Job: the target that tells a rotary table's home switch that the spindle has come round. It is fixed for good to the rim of a steel collar, 112 mm in diameter and 12 mm high, that lies on the worm wheel's face and turns with it at up to 20 rpm, in oil.

Take heights from that face. The switch looks radially inwards at 4.5 mm. It needs steel at least 1.5 mm nearer than the rim, for at least 0.15 s at full speed.

The worm is close by. Its axis runs square to the spindle's, 63 mm from it and 11.7 mm below the face, and its outside diameter is 24.5 mm. Leave it at least 0.3 mm. A standing bearing ring begins 13.5 mm above the face.

There are no loads beyond its own weight. Quantity: 600 a year.

A strip of 2 mm mild steel does this: laser cut, rolled to the rim's 56 mm radius and easy to tack weld.

The thickness is caught between switch and worm. The switch wants 1.5 mm. With 2 mm the outer face is at 58 mm radius, and its lower edge passes the worm at √(5² + 11.7²) - 12.25 = 0.47 mm. A 3 mm strip would leave 0.1 mm.

The strip is 25 mm long, measured at mid-thickness, which makes 25.4 mm on the outside. At 20 rpm that face moves at 121 mm/s, so the signal lasts 0.21 s. It is 9 mm high from the wheel's face up, which puts its middle on the switch's axis and keeps it 4.5 mm below the bearing ring.

CAD program (OpenSCAD, mm):

```openscad
// Home dog.

$fn = 360;

COLLAR_D = 112;
// flush with the collar's back face, where it clears the worm
DOG_L = 25;
DOG_H = 9;
DOG_T = 2;

arc = 2 * DOG_L / (COLLAR_D + DOG_T) * 180 / PI;

module dog() {
    rotate([0, 0, -arc / 2])
        rotate_extrude(angle = arc)
            translate([COLLAR_D / 2, 0])
                square([DOG_T, DOG_H]);
}

dog();
```
